- End cap of a small rolling robot, and housing for its stop switch. The robot rocks on this cap when folded. Five a year.
- Datum: the hub plate's outer face, with its centre as origin.
- Four M2.5 cap screws, 16 mm long, on a 52 mm square. They pass the 3 mm plate and need 6 mm beyond it.
- Four rollers stand 3.2 mm above the plate, from 37 mm radius outwards.
- In the steepest driving pose the floor lies 37.7 mm from the origin, with its normal 50° up from the plate. This may be towards any of the four rollers. The cap must not touch it.
- Switch: 16 mm body, 20 mm long plus 4 mm tags, bezel 18 mm, button 2 mm proud of its panel. Its nut is 19 mm across flats. The plate has a 50 mm window.
- The button must be reachable from outside, but the floor must never press it.
- Robot weight: 20 N.

The cap needs a smooth rolling face, a sunk switch and room for the rollers beneath it. Printed PA12 gives all three in one tough piece without tooling.

The shell is 100 mm across, 25 mm high and 2.4 mm thick. Its 64 mm ball radius clears the floor by just under 0.5 mm in the steepest pose. Four bosses lift the rim 4 mm, 0.8 mm above the rollers. Screw heads sit deep in the bosses, 7 mm above the plate, which leaves 6 mm of screw beyond it. Two crossed ribs, 1.6 mm thick, join the bosses and stiffen the crown.

The switch leans 23° in a 22 mm well, 4 mm deep at its edge. The button's top stays about 2 mm below the well's edge, so a flat floor can't reach it but a finger can, except on one side. With the floor on the side that the switch leans to, in the steepest pose, the button faces it from only 6 mm away and no finger gets in. Folded further, the robot can lie on the well itself, and the floor covers the button. There the cap's button misses its need, so a second stop is asked of the radio transmitter's designer: a latching button that cuts the transmitter's own power. The robot's controller cuts the power to all drives when it loses the radio, so this stops them in any pose. Until the transmitter has this button, the robot must not be driven. A 3 mm panel with a 16.3 mm hole takes its nut.

CAD program (FreeCAD, mm):

```python
"""Stop dome. The stop button lies in a well, below the face that the robot rolls on"""

import FreeCAD as App
import Part
from FreeCAD import Vector

PRINTED_HOLE = 2.9              # for M2.5
DOME_D, DOME_HEIGHT, DOME_LIFT, DOME_WALL, DOME_RIM = 100, 25, 4, 2.4, 1
DOME_RISE, DOME_TOP = DOME_HEIGHT - DOME_RIM, DOME_LIFT + DOME_HEIGHT
DOME_BALL = ((DOME_D / 2) ** 2 + DOME_RISE ** 2) / (2 * DOME_RISE)
DOME_PITCH, DOME_HOLE = 52, 5
DOME_BOSS_D, DOME_SEAT, DOME_RIB = 10, 7, 1.6
POSTS = [(x * DOME_PITCH / 2, y * DOME_PITCH / 2) for x in (-1, 1) for y in (-1, 1)]
STOP_LEAN, STOP_WELL_D, STOP_WELL, STOP_PANEL, STOP_WALL = 23, 22, 5, 3, 2
STOP_HOLE = 16.3
STOP_SEAT = (App.Placement(Vector(0, 0, DOME_TOP - DOME_BALL), App.Rotation(Vector(1, 0, 0), STOP_LEAN))
             * App.Placement(Vector(0, 0, DOME_BALL - STOP_WELL), App.Rotation()))


def make_dome():
    """A ribbed shell that stands on four bosses, clear of the rollers. Z is 0 on the hub plate."""
    ball, top = DOME_BALL, DOME_TOP
    centre, base = Vector(0, 0, top - ball), Vector(0, 0, DOME_LIFT)

    skin = Part.makeSphere(ball, centre).common(Part.makeCylinder(DOME_D / 2, top, base))

    room = Part.makeSphere(ball - DOME_WALL, centre).common(
        Part.makeCylinder(DOME_D / 2 - 2 * DOME_WALL, top, base))
    for x, y in POSTS:
        room = room.cut(Part.makeCylinder(DOME_BOSS_D / 2, top, Vector(x, y, 0)))
    rib = Part.makeBox(DOME_D, DOME_RIB, top, Vector(-DOME_D / 2, -DOME_RIB / 2, 0))
    for angle in (45, 135):
        room = room.cut(rib.rotated(Vector(0, 0, 0), Vector(0, 0, 1), angle))

    dome = skin.cut(room)
    bosses = [Part.makeCylinder(DOME_BOSS_D / 2, DOME_LIFT, Vector(x, y, 0)) for x, y in POSTS]
    dome = dome.multiFuse(bosses).removeSplitter()
    for x, y in POSTS:
        dome = dome.cut(Part.makeCylinder(PRINTED_HOLE / 2, top, Vector(x, y, 0)))
        dome = dome.cut(Part.makeCylinder(DOME_HOLE / 2, top - DOME_SEAT, Vector(x, y, DOME_SEAT)))
    return dome


def on_seat(radius, height, z):
    """A cylinder on the axis of the stop button, from z above its seat."""
    return Part.makeCylinder(radius, height, Vector(0, 0, z)).transformed(STOP_SEAT.toMatrix())


dome = make_dome()
dome = dome.fuse(on_seat(STOP_WELL_D / 2 + STOP_WALL, STOP_PANEL + STOP_WELL - STOP_WALL, -STOP_PANEL))
dome = dome.removeSplitter()
dome = dome.cut(on_seat(STOP_WELL_D / 2, 2 * STOP_WELL, 0))
dome = dome.cut(on_seat(STOP_HOLE / 2, STOP_PANEL, -STOP_PANEL))

result = dome.removeSplitter()
Part.show(result)
```
